- Purpose: carries an aircraft's batteries in the nose.
- Neighbours: a cross frame whose aft face is at x 132, and another whose forward face is at x 358. Both are 4 mm thick, and can be slotted on the centreline. The tray's underside is at z 236.
- Two packs, each 193 long, 66 wide and 77 high, stand side by side from x 150. A smaller pack lies on top. Together they weigh 4.3 kg.
- Straps 20 mm wide hold them: two across, at x 204.5 and 288.5, and one lengthwise on the centreline.
- Load: 3 g, or 126 N downward.
- Packs are changed after every flight.
- The body leaves 80 mm on each side of the centreline.
- 80 trays a year.

A light, flat shelf with strap slots is what the packs need, so it is laser-cut from 4 mm plywood. It spans the 226 mm between the frames. A 40 mm tab at each end goes through a frame, which sets the tray's height and carries load before the glue does.

The width is 152 mm: 132 mm of batteries, plus room for the strap slots and 7 mm of wood outside them. The slots are 26 x 4 mm, so a 20 mm strap threads easily. They lie close against the packs, so the straps pull straight down. Two more at the ends take the lengthwise strap.

Two openings of 170 x 32 mm save weight under the packs. They leave 88 mm of width at mid-span. With 126 N spread over the packs' 193 mm, the moment is 126 x (2 x 226 - 193)/8 = 4,080 N mm. Over 88 x 4²/6 = 235 mm³ that is 17 MPa, or 18 MPa beside the strap slots. Birch plywood carries that along its face grain, but three-ply of 4 mm bears only about 11 MPa across it, so the face grain must run fore and aft.

The part in FreeCAD (millimetres):

```python
"""Battery tray. x and y are the aircraft's, with x aft; z = 0 is the underside, which lies at z 236. The face grain runs along x."""

import FreeCAD as App
import Part
from FreeCAD import Vector

LEFT, RIGHT = -1, 1
SIDES = (LEFT, RIGHT)
PLY = 4
NOSE_FRAME_X = 128
BAY_FRAME_X = 358
TAB_W = 40
BATTERY_TRAY_HALF = 76
PACK, PACK_X = (193, 66, 77), 150  # 6S 16 Ah on its edge, and its forward end
STRAP_W = 20
PACK_MID = PACK_X + PACK[0] / 2
BATTERY_STRAPS_X = (PACK_MID - 42, PACK_MID + 42)


def plate(thick, outline, cutouts):
    """A flat piece: its outline less the cut-outs."""
    up = Vector(0, 0, thick)
    return outline.extrude(up).cut([cutout.extrude(up) for cutout in cutouts])


def tray_outline(x0, x1, half):
    """A tray between two frames, with a tab through each."""
    tab = TAB_W / 2
    points = [
        (x0, -half), (x1, -half),
        (x1, -tab), (x1 + PLY, -tab), (x1 + PLY, tab), (x1, tab),
        (x1, half), (x0, half),
        (x0, tab), (x0 - PLY, tab), (x0 - PLY, -tab), (x0, -tab),
    ]
    return Part.Face(Part.makePolygon([Vector(x, y, 0) for x, y in points + points[:1]]))


def slots(length, width, places, turn=0):
    r = width / 2
    h = length / 2 - r
    outline = Part.Face(Part.Wire([
        Part.makeLine(Vector(-h, -r, 0), Vector(h, -r, 0)),
        Part.Arc(Vector(h, -r, 0), Vector(h + r, 0, 0), Vector(h, r, 0)).toShape(),
        Part.makeLine(Vector(h, r, 0), Vector(-h, r, 0)),
        Part.Arc(Vector(-h, r, 0), Vector(-h - r, 0, 0), Vector(-h, -r, 0)).toShape(),
    ]))
    outline.rotate(Vector(0, 0, 0), Vector(0, 0, 1), turn)
    return [outline.translated(Vector(x, y, 0)) for x, y in places]


strap_slots = slots(STRAP_W + 6, PLY, [(x, side * (PACK[1] + 1)) for x in BATTERY_STRAPS_X for side in SIDES])
end_slots = slots(STRAP_W + 6, PLY, [(PACK_MID + way * (PACK[0] / 2 + 1), 0) for way in (-1, 1)], 90)

result = plate(
    PLY,
    tray_outline(NOSE_FRAME_X + PLY, BAY_FRAME_X, BATTERY_TRAY_HALF),
    strap_slots + end_slots + slots(170, 32, [(PACK_MID, side * PACK[1] / 2) for side in SIDES]),
)
Part.show(result)
```
